A delivery robot backs onto its dock and charges through two metal strips on a plastic plate. I need the support that holds this plate upright on the robot's floor plate. 1,200 a year; dry, indoors.

Work from the floor plate's top surface (z 0) and the plastic plate's front face (y 0, dock towards +y). The floor plate has M4 threads at x ±8, y −20. The plastic plate has 4.5 holes at x ±8, z 25, and its screws are driven from the dock side.

Live studs and nuts stick out of the plate's front at x ±22, z 14 and 36; keep 2 mm away from the nuts, which are 6.4 across corners. A receiver fills the space above z 46.

The dock presses on the strips with 10 N at z 14 and 10 N at z 36. The strips must stay in place over years of docking.

The live nuts reach in to x ±18.8, so the bracket is 32 mm wide and keeps 2.8 mm from them. It ends at z 40, 6 mm below the receiver.

A single bend in 2 mm steel is enough. The two contacts give 10 × 14 + 10 × 36 = 500 Nmm at the foot. With a section modulus of 32 × 2² / 6 = 21 mm³, that is about 23 MPa, far below the steel's yield, so repeated docking does not set the bracket back.

The plate's screws come from the dock side. The leg therefore has two 5.4 mm holes for pressed-in M4 nuts, which need no spanner behind it. The foot has two 4.5 mm clearance holes over the floor plate's threads. The blank is laser cut, bent and powder coated.

The part in build123d (millimetres):

```python
"""Contact bracket."""

from build123d import *

SIDES = (1, -1)
CLEAR = {3: 3.4, 4: 4.5, 5: 5.5, 6: 6.6}  # ISO 273 clearance holes


def mirrored(points):
    return [(s * x, y) for s in SIDES for x, y in points]


BRACKET_T = 2
PLATE_T = 5
CLINCH = {3: (4.2, 6.3, 1.5), 4: (5.4, 7.9, 2)}  # self-clinching nuts: hole, body, height
FLOOR_Z = 90
FLOOR_TOP = FLOOR_Z + PLATE_T
CONTACT_Y = 233
CONTACT_SCREW = (8, 120)
CONTACT_FOOT = (8, 213)


def folded(plane, points, t):
    """The section of a bent strip: points trace one face, the metal lies to their left, inside radii are one thickness."""
    turns = [(Vector(b) - Vector(a)).cross(Vector(c) - Vector(b)).Z for a, b, c in zip(points, points[1:], points[2:])]
    lefts = [(Vector(b) - Vector(a)).normalized().rotate(Axis.Z, 90) * t for a, b in zip(points, points[1:])]
    others = [Vector(p) + (before + after) / (1 + before.dot(after) / t ** 2) for p, before, after in zip(points, [Vector(), *lefts], [*lefts, Vector()])]
    with BuildSketch(plane) as section:
        with BuildLine():
            Polyline(*points, *others[::-1], close=True)
        make_face()
        for point, other, turn in zip(points[1:], others[1:], turns):
            for corner, radius in zip((point, other), (2 * t, t) if turn > 0 else (t, 2 * t)):
                fillet(section.vertices().sort_by_distance(corner)[0], radius)
    return section.sketch


def circles(*groups):
    """Holes for a sketch, in groups of (diameter, points)."""
    with BuildSketch() as holes:
        for d, points in groups:
            with Locations(*points):
                Circle(d / 2)
    return holes.sketch


rise, reach = CONTACT_SCREW[1] - FLOOR_TOP, CONTACT_FOOT[1] - CONTACT_Y
with BuildPart() as bracket:
    extrude(folded(Plane.YZ, [(reach - 8, 0), (0, 0), (0, rise + 15)], BRACKET_T), CONTACT_FOOT[0] + 8, both=True)
    extrude(circles((CLEAR[4], mirrored([(CONTACT_FOOT[0], reach)]))), BRACKET_T, mode=Mode.SUBTRACT)
    extrude(Plane.XZ * circles((CLINCH[4][0], mirrored([(CONTACT_SCREW[0], rise)]))), BRACKET_T, mode=Mode.SUBTRACT)

result = bracket.part
```
